At each end of a small motor's stator, something must keep the copper coils off the sharp edges of the steel. There are two stators in a product and we make 300 products, so 1,200 of these a year.
- The stator has 27 teeth, 4.2 mm wide. The slots between them run from radius 30 to 44.5 mm and open outward through a 2.2 mm mouth. The steel's outside is at radius 47 mm.
- Paper 0.2 mm thick lines each slot. Its ends must be held in.
- A flange of radius 26.5 mm stands on one end of the stator, in the middle.
- Sensor grooves cut into the steel's outside reach in to radius 45.4 mm and must stay open.
- Coils are wound over the part, between radius 30 and 44 mm, and then varnished.
- The supply is 33 V at most.

The part is a flat star that copies the stator's end with small changes. Its teeth are 4.6 mm wide, the steel's 4.2 mm plus a paper liner on each side. They cover the liner's edges, so the paper can't creep out, and hold the wire off the steel's corners.

The inner ring starts at radius 27 mm, half a millimetre outside the flange, so one shape fits both ends. The outside stops at 45 mm and leaves the sensor grooves open. The 2.2 mm slot mouths match the steel's, so wire can still be fed in.

Epoxy-glass sheet (FR4), 1 mm thick, insulates far beyond 33 V and is stiff enough to hold its shape while the coils are wound. Polyester sheet would do that too, but it fails on heat: plain polyester sheet softens from about 75 °C, and the coils of a hard-worked motor, or an oven for the varnish, can pass 100 °C. Epoxy-glass sheet stands about 130 °C.

A laser chars that sheet, so at 1,200 a year it is routed, which needs no special tool either. A 1 mm cutter passes through the 2.2 mm mouths and leaves the 0.5 mm slot corners. The edges are then brushed smooth, to spare the wire's enamel.

The part in FreeCAD (millimetres):

```python
"""Slot insulator, routed from 1 mm epoxy-glass sheet (FR4)."""

import math
import FreeCAD as App
import Part
from FreeCAD import Vector

TEETH = 27
TIP_R = 44.5
SLOT_R = 30
TOOTH_W = 4.2
SLOT_MOUTH = 2.2
SLOT_FILLET = 0.5
INSULATOR_T, INSULATOR_RS, LINER = 1, (27, 45), 0.2


def polar(r, degrees):
    return Vector(r * math.cos(math.radians(degrees)), r * math.sin(math.radians(degrees)), 0)


def slot_outline(root, tooth, tip, thickness, corner=SLOT_FILLET):
    """The room between two teeth, on the x axis."""
    # half the angle that the slot spans at its root and at its tip
    a_root = 180 / TEETH - math.degrees(math.asin(tooth / 2 / root))
    a_tip = 180 / TEETH - math.degrees(math.asin(tooth / 2 / tip))
    wire = Part.Wire([
        Part.Arc(polar(root, a_root), polar(root, 0), polar(root, -a_root)).toShape(),
        Part.LineSegment(polar(root, -a_root), polar(tip, -a_tip)).toShape(),
        Part.Arc(polar(tip, -a_tip), polar(tip, 0), polar(tip, a_tip)).toShape(),
        Part.LineSegment(polar(tip, a_tip), polar(root, a_root)).toShape(),
    ])
    slot = Part.Face(wire).extrude(Vector(0, 0, thickness))
    corners = [e for e in slot.Edges if e.BoundBox.ZLength > thickness / 2]
    return slot.makeFillet(corner, corners)


def stator_star(inner, root, tooth, tip, outer, thickness):
    """A ring of T-shaped teeth with rounded slots."""
    axis = Vector(0, 0, 1)
    half_mouth = outer - tip + 1
    mouth = Part.makeBox(2 * half_mouth, SLOT_MOUTH, thickness, Vector(tip - half_mouth, -SLOT_MOUTH / 2, 0))
    slot = slot_outline(root, tooth, tip, thickness).fuse(mouth).removeSplitter()

    # turned so that the seam of the outer cylinder falls in a slot mouth
    ring = Part.makeCylinder(outer, thickness).cut(Part.makeCylinder(inner, thickness))
    ring = ring.rotated(Vector(0, 0, 0), axis, 180 / TEETH)
    slots = [slot.rotated(Vector(0, 0, 0), axis, (180 + 360 * i) / TEETH) for i in range(TEETH)]
    return ring.cut(slots)


insulator = stator_star(
    INSULATOR_RS[0], SLOT_R, TOOTH_W + 2 * LINER, TIP_R - 0.5, INSULATOR_RS[1], INSULATOR_T
)

result = insulator
Part.show(result)
```
